When an underwater thruster runs in reverse, its shaft is pulled toward the tail with 16 N, and this piece passes that pull to the flange of a plastic bush while it turns with the shaft. The flange is 7.5 mm across and its face is zero; the 2.97 mm shaft passes through it and has a flat, 1.2 mm from its axis, from 0.65 to 3.85 mm. A fixed ring of 10 mm bore surrounds the space from 3.55 mm on, the flat side of a fixed cable socket runs past over the whole height, 4.85 mm from the axis at its nearest, a wall stands at 5.25 mm, and an owner must be able to free the piece with a 1.3 mm hex key that comes in from the side at 2.25 mm; 20,000 a year work in sea water.

A plain turned ring is enough, in stainless 316 like any small bare part that rubs in the sea. It is turned and reamed from bar, then cross-tapped in a jig.

The bore is 3 mm, an easy slide on the shaft. The outside is 9 mm, so the whole flange of the bush bears: 16 N on about 34 mm² is 0.5 MPa. That leaves 0.5 mm a side to the fixed ring, which can keep the collar in line when the shaft is drawn out. The side of the socket is nearer, at 0.35 mm, which is still far more than the 0.03 mm of play on the shaft.

One M2.5 thread runs in from the side at half the 4.5 mm length, where the key arrives. The wall is 3 mm thick, so a 3 mm set screw on the flat ends 0.3 mm below the surface and catches nothing. The length leaves 0.75 mm to the wall. The outer edges and one end of the bore have 0.3 mm chamfers.

The model, in build123d:

```python
"""Collar."""

from build123d import *

RIM_SCREW_Z = 16.8
M25 = 2.5
EDGE = 0.3  # lead-in chamfer of turned pieces
COLLAR_D, COLLAR_L, COLLAR_BORE = 9, 4.5, 3
ON_BASE = (Align.CENTER, Align.CENTER, Align.MIN)


def radial(angle, radius, z=RIM_SCREW_Z):
    """A place at that radius, whose Z points outward."""
    return Rot(0, 0, angle) * Pos(radius, 0, z) * Rot(0, 90, 0)


with BuildPart() as collar:
    Cylinder(COLLAR_D / 2, COLLAR_L, align=ON_BASE)
    Hole(COLLAR_BORE / 2)
    rims = collar.edges().filter_by(GeomType.CIRCLE).group_by(SortBy.RADIUS)
    chamfer([*rims[-1], rims[0].sort_by(Axis.Z)[0]], EDGE)
    with Locations(radial(0, 0, COLLAR_L / 2)):
        Cylinder(M25 / 2, COLLAR_D, align=ON_BASE, mode=Mode.SUBTRACT)

result = collar.part
```
